Under a pesticide tank, this cap closes the outlet and connects the suction hose. Crews also unscrew it by hand to drain and rinse the tank.

Datum: the face that seals, with heights up toward the tank. The tank's neck has an outside thread of M40 x 2, 14 mm long, and a 20 mm bore. A flat gasket, 39.6 mm outside and 22 inside, lies between neck and cap and is squeezed to 1.6 mm. From below comes a bought elbow for 12 mm hose, with a G1/4 thread 7 mm long and an O-ring under its hexagon; its seat is at -8.

The liquid is under its own head and the pump's suction. It must flow out without a step that holds residue. Yearly need: 2,000.

Two threads on one axis, wet with pesticide, point to a moulded cap in polypropylene, which resists most farm chemicals. It is moulded with plain bores. Both threads are then cut on the lathe, so the mould needs no unscrewing cores.

The upper socket is 13 mm deep below its lead-in, with a wall of about 3 mm round it and twelve ribs outside for wet gloves. Its lowest 3 mm is first turned out to the full 40 mm: the threading tool runs out there, and the gasket lies flat in it. The M40 x 2 thread takes the 10 mm above, which is five turns. Its floor is the flat land for the gasket. Inside that land the floor dips by 1 mm, which leads liquid from the 20 mm neck toward the hose; a flat ring remains there and needs rinsing.

Below, a boss just under 20 mm across reaches down to -8 and holds the G1/4 thread over the elbow's full 7 mm. Its end face is the seat for the elbow's O-ring.

The model, in build123d:

```python
"""Outlet cap."""

import math
from build123d import *

OUTLET_D = 40
OUTLET_PITCH = 2
Z = Vector(0, 0, 1)


def minor(d, pitch):
    """The bore of an ISO metric nut."""
    return d - 1.083 * pitch


def oblong(w, h, r=0, x=0, y=0):
    return [(x + i * w / 2, y + j * h / 2, r) for i, j in ((-1, -1), (1, -1), (1, 1), (-1, 1))]


def level(z):
    return Plane.XY.offset(z)


def outline(plane, points):
    """A closed sketch through points (u, v) or (u, v, corner radius)."""
    if sum(a[0] * b[1] - a[1] * b[0] for a, b in zip(points, [*points[1:], points[0]])) < 0:
        points = points[::-1]
    corners, edges = [], []
    for k, p in enumerate(points):
        at, r = Vector(p[:2]), p[2] if len(p) > 2 else 0
        back, ahead = ((Vector(points[(k + step) % len(points)][:2]) - at).normalized() for step in (-1, 1))
        half = math.radians(back.get_angle(ahead)) / 2
        reach = r / math.tan(half)
        corners.append((at + back * reach, at + (back + ahead).normalized() * (r / math.sin(half) - r) if r else None, at + ahead * reach))
    for k, (start, middle, end) in enumerate(corners):
        if (start - corners[k - 1][2]).length > 1e-6:
            edges.append(Edge.make_line(corners[k - 1][2], start))
        if middle is not None:
            edges.append(Edge.make_three_point_arc(start, middle, end))
    return Face(Wire(edges)).transform_shape(plane.reverse_transform)


def prism(plane, points, height, draft=0, mode=Mode.ADD, both=False):
    """Extrudes an outline; it narrows by the draft as it leaves the plane."""
    if height < 0:
        plane, points = Plane(plane.origin, plane.x_dir, -plane.z_dir), [(p[0], -p[1], *p[2:]) for p in points]
    extrude(outline(plane, points), abs(height), taper=draft, mode=mode)
    if both:
        prism(plane, points, -abs(height), draft, mode)


def turned(profile, at=(0, 0, 0), way=Z, mode=Mode.ADD):
    """Revolves a profile of (radius, height) points about the axis through at."""
    base = Plane(Vector(at), z_dir=way)
    revolve(outline(Plane(base.origin, base.x_dir, -base.y_dir), profile), Axis(at, way), mode=mode)


def slab(plane, points, height, draft=0):
    """A prism on its own, to be patterned."""
    with BuildPart(mode=Mode.PRIVATE) as tool:
        prism(plane, points, height, draft)
    return tool.part


def around(shape, angles, mode=Mode.ADD):
    add([shape.rotate(Axis.Z, angle) for angle in angles], mode=mode)


G14_D = 13.16
threaded = True

r, core, land = OUTLET_D / 2, minor(OUTLET_D, OUTLET_PITCH) / 2, [(10.3, -1), (10.9, 0)]
bores = [(G14_D / 2, -8), (G14_D / 2, -1), *land, (r, 0),
         (r, 13)] if threaded else [(5.5, -8), (5.6, -1), *land, (core - 0.3, 0), (core - 0.15, 13)]
with BuildPart() as cap:
    turned([(r + 0.8, 14), (r + 3, 14), (r + 2.6, -3, 1.5), (10, -3, 1), (9.8, -8), *bores, (r + 0.3, 13)])
    around(slab(level(14), oblong(2.4, 2.4, x=r + 3), -14, 1), range(0, 360, 30))

result = cap.part
```
